A show rover's nose has one large round "eye", and the driving camera looks out through it. This piece frames the window and holds the camera.

- Mounting face: flat, leaning back, so that its normal points 39° above level. It is 229 mm long up the slope.
- In it: a 115 mm round hole, and four bosses for 3.5 mm tapping screws on a 148 mm circle, at 45°.
- Window: tinted acrylic, 120 × 3 mm, bonded in.
- Camera: foot 54 × 32 × 4 mm with two screws 44 mm apart; 30 mm long; cable at the back. It must look 10° below level.
- No stray light from inside the nose may reach the lens.
- Black, indoors, no load beyond the camera's 30 g.
- 2 a year.

The camera must look 49° away from the normal of the face that carries it. A separate bracket would need its own adjustment, so I build the angle into the bezel. Printing in PA12 gives ring, cup and wedge as one piece without a tool.

The ring is 172 mm across and 12 mm high, with a 7 mm chamfer outside. The window lies in a 120.4 mm recess, 2 mm below the rim, on a ledge nearly 6 mm wide that takes the glue. Four counterbored holes sink the screws' heads.

Behind it a cup, 114 mm across with 2.5 mm walls, passes through the nose's hole. It keeps stray light out. On its floor, 36 mm down, stands the wedge with two pilot holes and a 10 mm cable hole. It sits toward the upper edge, so that the tilted lens ends near the cup's middle, about 3 mm short of the window.

The cable hole slopes out through the wedge's back before it pierces the cup's floor. With the wedge alone, that would leave an opening of about 10 × 11 mm behind it, which the 4 mm cable doesn't fill, and light from inside the nose would get into the cup. So a block 16 mm wide and 13 mm high stands on the floor, from the wedge's back to the cup's wall, and the cable hole runs through it, with at least 2.3 mm of plastic between hole and cup. The camera's foot covers the hole's only other end.

The part in CadQuery (millimetres):

```python
"""Eye bezel. The black ring round the window, with a cup behind it and a wedge that aims the camera at the way ahead."""

import math
import cadquery as cq

WALL = 2.5
WELL_BORE = 9
WELL_FLOOR = 4
TAPPING_PILOT = 2.7
TAPPING_CLEAR = 4
NOSE_FRONT, NOSE_LIP, NOSE_TOP, NOSE_BROW = -810, 1028, 1205, -665
EYE_D, EYE_GLASS, EYE_HIGH, EYE_PCD, EYE_GLASS_T = 172, 120, 12, 148, 3
CAMERA_DOWN = 10  # it looks this far below level
CAMERA_AT, CAMERA_HALF, CAMERA_EARS, CAMERA_CABLE = (27, -22), 16, 27, 10
CABLE_BLOCK_WIDE, CABLE_BLOCK_HIGH = 16, 13  # encloses the cable's hole behind the wedge, against stray light

EYE_CUP, EYE_DEEP, CAMERA_SCREWS = EYE_GLASS - 6, 36, [(-22, 0), (22, 0)]
CAMERA_TILT = math.atan2(NOSE_BROW - NOSE_FRONT, NOSE_TOP - NOSE_LIP) + math.radians(CAMERA_DOWN)
CAMERA_SEAT = cq.Plane(origin=(0, *CAMERA_AT), xDir=(1, 0, 0), normal=(0, -math.sin(CAMERA_TILT), math.cos(CAMERA_TILT)))

seat = EYE_HIGH - EYE_GLASS_T - 2
low, high = (CAMERA_SEAT.toWorldCoords((0, way * CAMERA_HALF, 0)) for way in (-1, 1))
cup_r, rim_r, glass_r = EYE_CUP / 2, EYE_D / 2, (EYE_GLASS + 0.4) / 2

bezel = (
    cq.Workplane("XZ")
    .polyline([
        (0, -EYE_DEEP - WALL),
        (cup_r - 1, -EYE_DEEP - WALL),
        (cup_r, -EYE_DEEP - WALL + 1),
        (cup_r, 0),
        (rim_r, 0),
        (rim_r, EYE_HIGH - 7),
        (rim_r - 7, EYE_HIGH),
        (glass_r + 1, EYE_HIGH),
        (glass_r, EYE_HIGH - 1),
        (glass_r, seat),
        (cup_r - WALL, seat),
        (cup_r - WALL, -EYE_DEEP),
        (0, -EYE_DEEP),
    ])
    .close()
    .revolve(360, (0, 0, 0), (0, 1, 0))
    .copyWorkplane(cq.Workplane("XY", origin=(0, 0, EYE_HIGH)))
    .polarArray(EYE_PCD / 2, 45, 360, 4)
    .cboreHole(TAPPING_CLEAR, WELL_BORE - 1, EYE_HIGH - WELL_FLOOR, EYE_HIGH)
)

wedge = (
    cq.Workplane("YZ")
    .polyline([(low.y, -EYE_DEEP), (low.y, low.z), (high.y, high.z), (high.y + 2, high.z), (high.y + 2, -EYE_DEEP)])
    .close()
    .extrude(CAMERA_EARS + 1, both=True)
)

# from inside the wedge into the cup's wall
cable_block = (
    cq.Workplane("YZ")
    .moveTo(high.y + 1, -EYE_DEEP)
    .lineTo(high.y + 1, CABLE_BLOCK_HIGH - EYE_DEEP)
    .lineTo(cup_r - 1, CABLE_BLOCK_HIGH - EYE_DEEP)
    .lineTo(cup_r - 1, -EYE_DEEP)
    .close()
    .extrude(CABLE_BLOCK_WIDE / 2, both=True)
)

result = (
    bezel.union(wedge)
    .union(cable_block)
    .copyWorkplane(cq.Workplane(CAMERA_SEAT))
    .pushPoints(CAMERA_SCREWS)
    .hole(TAPPING_PILOT, 11)
    .copyWorkplane(cq.Workplane(CAMERA_SEAT))
    .pushPoints([(0, 0)])
    .hole(CAMERA_CABLE, EYE_DEEP)
)
```
